A 3D sensor looks out behind a forklift, and light from behind its housing dazzles it. Design a shade that sits between the sensor and its bracket.

The datum is the centre of the sensor's back, with z along its line of sight and x in the vertical plane, positive downward.

1. The sensor is 60 mm in diameter and 52 mm deep, and needs a flat seat.
2. Two M4 screws at x ±20 come through the bracket and the shade into the sensor.
3. The bracket's pad is 56 mm along x and 24 mm wide.
4. Shade at least 70 mm above and 75 mm below the axis. The lower part must be at least 43 mm wide at 70 mm, against light from the floor.
5. Nothing may reach the front of the sensor.

Make 150 a year. It rides on a mast that shakes.

Since the sensor clamps the shade, no extra fixing is needed; a single strip with two 4.5 mm holes will do. I cut it from 4 mm S235 and bend it twice, then powder coat it.

The middle is flat for 33 mm on each side of the axis, so the sensor's 30 mm radius is seated before the bends begin. It is 24 mm wide, equal to the pad.

Both wings are bent 22° toward the line of sight. The upper one tapers and reaches about 77 mm from the axis. The lower one widens and reaches about 86 mm; at 70 mm it is 48 mm wide. Its tip stands 21 mm above the seat, 31 mm short of the sensor's front, so it stays out of the view.

Thick sheet keeps the free wings from fluttering, and a separate stiffener is not needed.

The model, in build123d:

```python
"""Sensor blade. A glare shield behind the sensor, drawn with the line of sight (z) pointing up; both wings are bent toward it."""

import math
from build123d import *

def sind(angle):
    return math.sin(math.radians(angle))


def cosd(angle):
    return math.cos(math.radians(angle))


SUB = Mode.SUBTRACT
CLEAR = {3: 3.4, 4: 4.5, 5: 5.5, 6: 6.6, 8: 9, 10: 11, 12: 13.5, 16: 17.5, 20: 22}  # ISO 273 medium


def plan(z=0):
    """Sketch plane (x, y) that faces up."""
    return Plane.XY.offset(z)


def side(y=0):
    """Sketch plane (x, z) that faces left."""
    return Plane.XZ.offset(-y)


def mirrored(half):
    """An outline that is symmetric about its second axis, from one half."""
    return [*half, *[(-p[0], *p[1:]) for p in half[::-1] if p[0]]]


def grid(us, vs):
    return [(u, v) for u in us for v in vs]


def pair(u, about=0):
    return (about - u, about + u)


def outline(points, plane=Plane.XY):
    """A sketch through corners (u, v) or (u, v, radius)."""
    turn = sum(a[0] * b[1] - a[1] * b[0] for a, b in zip(points, [*points[1:], points[0]]))
    with BuildSketch(plane) as sketch:
        Polygon(*[p[:2] for p in points[:: 1 if turn > 0 else -1]], align=None)
        for p in points:
            if len(p) == 3 and p[2]:
                fillet(sketch.vertices().sort_by_distance((p[0], p[1], 0))[0], p[2])
    return sketch.sketch


def beside(path, by):
    """The open path moved to its left."""
    ways = [(Vector(*b[:2]) - Vector(*a[:2])).normalized() for a, b in zip(path, path[1:])]
    lefts = [Vector(-w.Y, w.X) for w in ways]
    mitres = [(a + b) / (1 + a.dot(b)) for a, b in zip([lefts[0], *lefts], [*lefts, lefts[-1]])]
    return [(p[0] + by * m.X, p[1] + by * m.Y) for p, m in zip(path, mitres)]


def folded(path, t, radius, plane=Plane.XY):
    """The section of a sheet that lies to the left of the path, bent to an inside radius at each corner."""
    lefts = [(b[0] - a[0]) * (c[1] - b[1]) > (b[1] - a[1]) * (c[0] - b[0]) for a, b, c in zip(path, path[1:], path[2:])]
    near = [0, *[radius + t * left for left in lefts], 0]
    far = [0, *[radius + t * (not left) for left in lefts], 0]
    return outline([(*p, r) for p, r in zip(path, near)] + [(*p, r) for p, r in zip(beside(path, t), far)][::-1], plane)


def bosses(plane, spots, d, height, mode=Mode.ADD):
    """Round bosses that rise from the plane, or sink from it if the height is negative."""
    with Locations(*[plane * Pos(u, v, height / 2) for u, v in spots]):
        Cylinder(d / 2, abs(height), mode=mode)


def holes(plane, spots, d, depth):
    """Plain holes, along the plane's normal if depth is positive."""
    bosses(plane, spots, d, depth, SUB)


SHIELD_T, SHIELD_FLAT, SHIELD_WING, SHIELD_ANGLE, SHIELD_W = 4, 34, (46, 56), 22, 24


def eye_screws():
    return grid(pair(20), [0])


w, root = SHIELD_W / 2, 8
end = (SHIELD_FLAT + root * cosd(SHIELD_ANGLE), root * sind(SHIELD_ANGLE))
wings = {-1: [(w, root), (3, SHIELD_WING[0], 2)], 1: [(w, root), (34, SHIELD_WING[1], 18)]}
with BuildPart() as blade:
    extrude(folded(mirrored([end, (SHIELD_FLAT, 0)]), SHIELD_T, SHIELD_T, side()), w, both=True)
    for s, half in wings.items():
        extrude(outline(mirrored(half), Plane((s * SHIELD_FLAT, 0, 0), (0, -s, 0), (-s * sind(SHIELD_ANGLE), 0, cosd(SHIELD_ANGLE)))), -SHIELD_T)
    holes(plan(), eye_screws(), CLEAR[4], -SHIELD_T)

result = blade.part
```
